A small connector board lies in an open tray at the wristband end of a prosthetic hand's bellows, and needs a lid that a technician can take off without tools, 300 a year. Take the tray's rim as height zero and the collar at its hand end as length zero: the tray is 17 mm wide in a body 31 mm wide and 21.5 mm long, its wires rise to 2.3 mm, and the bellows' outer face, with 4 mm corners, lies at 3.5 mm. The collar has a slot 17 mm wide and 2 mm deep from 0.5 to 1.7 mm high, and from 12 mm on, a wristband housing slides over the lid with 27.8 mm of inside width, its roof at 3.4 mm and 2.9 mm corners between roof and sides; the lid meets only knocks and sweat.

The collar's slot can hold one end of the lid and the sliding housing the other, so it needs no screws. Once the wristband is off, it tilts out by hand.

A tongue 15 mm wide and 0.8 mm thick reaches 2 mm past the lid's end into the slot, with 0.2 mm of play above and below. A short web joins it to the roof.

Where the housing slides over, the lid steps down to 27.4 mm wide and 3.2 mm high. That leaves 0.2 mm of room on each side and on top, so the housing goes on freely and still keeps the lid down. The rest follows the bellows' outline, at 3.5 mm.

Inside, a 17 mm channel leaves a 1.2 mm roof, 0.9 mm under the housing, and exactly the 2.3 mm that the wires need. The solid sides rest on the tray's rim. Sintered PA12 suits 300 a year and makes the tongue without a tool.

The part in OpenSCAD (millimetres):

```openscad
// Board protector. The lid over the junction board's plugs: it hooks under the collar, and the housing's lap holds it down.
// Drawn in the wristband's frame: y is height, with the tray's rim at y = 12, and the collar's face is at z = 101, from which the lid runs toward -z.

$fn = 96;

SLIDE = 0.2;
BAND_W = 31;
BAND_DEPTH = 17;
BAND_WALL = 1.6;
BAND_Z = [23.5, 89];
BAND_RIM = 1.5;
LAP_Z = 79.3;
BELLOWS_T = 14;
BELLOWS_MID = 8.5;
BELLOWS_CORNER = 4;
NECK_END = 101;
TUNNEL_TOP = 13.7;
LID_Y = 12;
LID_T = 1.2;
LID_HOOK = 2;
JUNCTION = [16.6, 28];
TRAY_W = JUNCTION[0] + 2 * SLIDE;

top = BELLOWS_MID + BELLOWS_T / 2;
hook = [TUNNEL_TOP - LID_T + SLIDE, TUNNEL_TOP - SLIDE];
end = NECK_END - SLIDE;
eps = 0.01;

// A block centred on x, between two heights y and two distances z.
module slab(width, y, z) {
    translate([-width / 2, y[0], z[0]])
        cube([width, y[1] - y[0], z[1] - z[0]]);
}

// A section that stands on the band's rim, with round top corners.
module arch(width, height, radius) {
    hull() {
        translate([-width / 2, BAND_RIM])
            square([width, 1]);
        for (side = [-1, 1])
            translate([side * (width / 2 - radius), height - radius])
                circle(radius);
    }
}

module neck_section() {
    arch(BAND_W, top, BELLOWS_CORNER);
}

module band_section(less = 0) {
    arch(BAND_W - 2 * less, BAND_DEPTH - less, 4.5 - less);
}

// Keeps what lies above the tray's rim, and clears the board's plugs.
module lid_section() {
    difference() {
        children();
        translate([-20, 0])
            square([40, LID_Y]);
        translate([-TRAY_W / 2, 0])
            square([TRAY_W, top - LID_T]);
    }
}

// The bellows' plug, stepped down where the housing laps over it.
module neck() {
    translate([0, 0, LAP_Z + SLIDE])
        linear_extrude(end - LAP_Z - SLIDE)
            lid_section() band_section(BAND_WALL + SLIDE);
    translate([0, 0, BAND_Z[1] + SLIDE])
        linear_extrude(end - BAND_Z[1] - SLIDE)
            lid_section() neck_section();
}

union() {
    neck();
    slab(TRAY_W - 2, [hook[0], top - LID_T + eps], [end - LID_T, end]);
    slab(TRAY_W - 2, hook, [end - LID_T / 2, end + LID_HOOK]);
}
```
